Inside a drive tray's front, a small lever has to hold the handle shut until a button is pressed. Datum, mm: x tray centreline, y back of the front cage, z mid-height.

It turns on an upright 2.5 dowel at x -26.4, y -6, between seats at z ±9.8. The handle ends in a barb, z ±2.5, whose holding face looks forward at y -17.4 and spans x -27.5 to -25.9. A tug pulls it forward with 30 N. On closing, a ramp on the barb pushes whatever holds it toward -x.

The button's flat blade, at x -40.4, rests at y -13.0 and moves back by 2.6. It needs a stop there for a 20 N push: the cage has a dimple at x -40.4, 2 wide, with its top at y -1.4. Round that dimple sits a coil spring, 5 outside, 0.5 wire, from y -0.6 to -9.6 at rest, pushing forward with 3.8 N.

300,000 needed yearly.

Acetal slides on the steel dowel and the zinc barb without grease, and moulds in one piece.

The catch is a bell crank. Its button arm is 14.0 long; its tooth lies 11.45 ahead of the dowel and overlaps the barb by 1.3. The barb is therefore free after 1.6 mm of the button's 2.6. The barb pulls 0.45 mm to the left of the dowel's axis, which turns the tooth further in.

The arm to the tooth is 2.2 thick and 5 high. A 30 N tug, 2.15 mm off its middle, gives 16 MPa in bending and 3 in tension.

A round nose of 1.5 radius meets the blade, so contact stays smooth as the arm turns. Behind it, a peg carries the spring. Its root, 4.05 thick, grips the end turn, and its tip bottoms on the dimple at full travel, nearly in line with the thumb.

The hub is 18.8 high, which keeps the lever from tilting.

The model, in FreeCAD:

```python
"""Catch."""

import math

import FreeCAD as App
import Part
from FreeCAD import Vector

SHEET = 0.6
SEAT_H = 0.8
DRAFT = 0.6
BUTTON_X = -40.4
BLADE_END = -13
TRAVEL = 2.6
PIN_FIT = 0.1
CATCH_AT = (-26.4, -6)
HUB_D = 5.6
CATCH_H = 9.4
LATCH_H = 2.5
DOWEL_D = 2.5
LATCH_Y = -17.4
BARB_X = -27.5
BITE = 1.3
TOOTH_END = -20.3
ARM_Y, ARM_T, PEG_D, PEG_ROOT, NOSE_R = -9.6, 2.2, 3, 4.05, 1.5
SPRING_D = 5
SPRING_WIRE = 0.5
SPRING_L = -ARM_Y - SHEET


def rounded(corners):
    """A face through corners (u, v) or (u, v, radius)."""
    points = [Vector(c[0], c[1], 0) for c in corners]
    edges = []
    first = last = points[0]  # the first corner is always sharp
    for i in range(1, len(corners)):
        corner = points[i]
        if len(corners[i]) == 3:
            radius = corners[i][2]
            back = (points[i - 1] - corner).normalize()
            ahead = (points[(i + 1) % len(points)] - corner).normalize()
            half = back.getAngle(ahead) / 2
            start = corner + back * (radius / math.tan(half))
            end = corner + ahead * (radius / math.tan(half))
            middle = corner + (back + ahead).normalize() * (radius / math.sin(half) - radius)
            edges.append(Part.LineSegment(last, start).toShape())
            edges.append(Part.Arc(start, middle, end).toShape())
            last = end
        else:
            edges.append(Part.LineSegment(last, corner).toShape())
            last = corner
    edges.append(Part.LineSegment(last, first).toShape())
    return Part.Face(Part.Wire(edges))


def drafted(diameter, draft):
    """A round bar on the pin's axis, narrowing by the draft from its middle to both ends."""
    radius = diameter / 2
    end_radius = radius - CATCH_H * math.tan(math.radians(draft))
    middle = Vector(*CATCH_AT, 0)
    upper = Part.makeCone(radius, end_radius, CATCH_H, middle, Vector(0, 0, 1))
    lower = Part.makeCone(radius, end_radius, CATCH_H, middle, Vector(0, 0, -1))
    return upper.fuse(lower)


# A bell crank about its pin: the button's blade turns it, and its tooth leaves the handle's barb
x, y = CATCH_AT
arm, tooth, face, end = BARB_X - 0.4, BARB_X + BITE, LATCH_Y - 0.05, BUTTON_X - SPRING_D / 2 - 0.5
hub = drafted(HUB_D, DRAFT)
crank = rounded([(x, y), (x - HUB_D / 2 + 0.5, y), (arm - ARM_T, ARM_Y, 0.8), (end, ARM_Y, 0.5), (end, ARM_Y - ARM_T, 0.5),
                 (arm - ARM_T, ARM_Y - ARM_T, 1), (arm - ARM_T, TOOTH_END, 0.5), (arm - 0.6, TOOTH_END, 0.5),
                 (tooth, face - 0.6, 0.3), (tooth, face), (arm, face), (arm, ARM_Y - 1, 2), (x, y - 2)])
crank = crank.translated(Vector(0, 0, -LATCH_H)).extrude(Vector(0, 0, 2 * LATCH_H))
nose = Part.makeCylinder(NOSE_R, 2 * LATCH_H, Vector(BUTTON_X, BLADE_END + NOSE_R, -LATCH_H))
length = SPRING_L - SEAT_H - TRAVEL + 0.05  # the peg's root grips the spring's end turn; its tip bottoms on the cage's dimple
peg = rounded([(0, 0), (PEG_ROOT / 2, 0), (PEG_ROOT / 2, SPRING_WIRE), (PEG_D / 2, 3 * SPRING_WIRE),
               (PEG_D / 2, length, PEG_D / 2 - 0.2), (0, length)])
peg = peg.revolve(Vector(0, 0, 0), Vector(0, 1, 0), 360).translated(Vector(BUTTON_X, ARM_Y, 0))
bore = drafted(DOWEL_D + PIN_FIT, -DRAFT)

result = hub.multiFuse([crank, nose, peg]).cut(bore).removeSplitter()
Part.show(result)
```
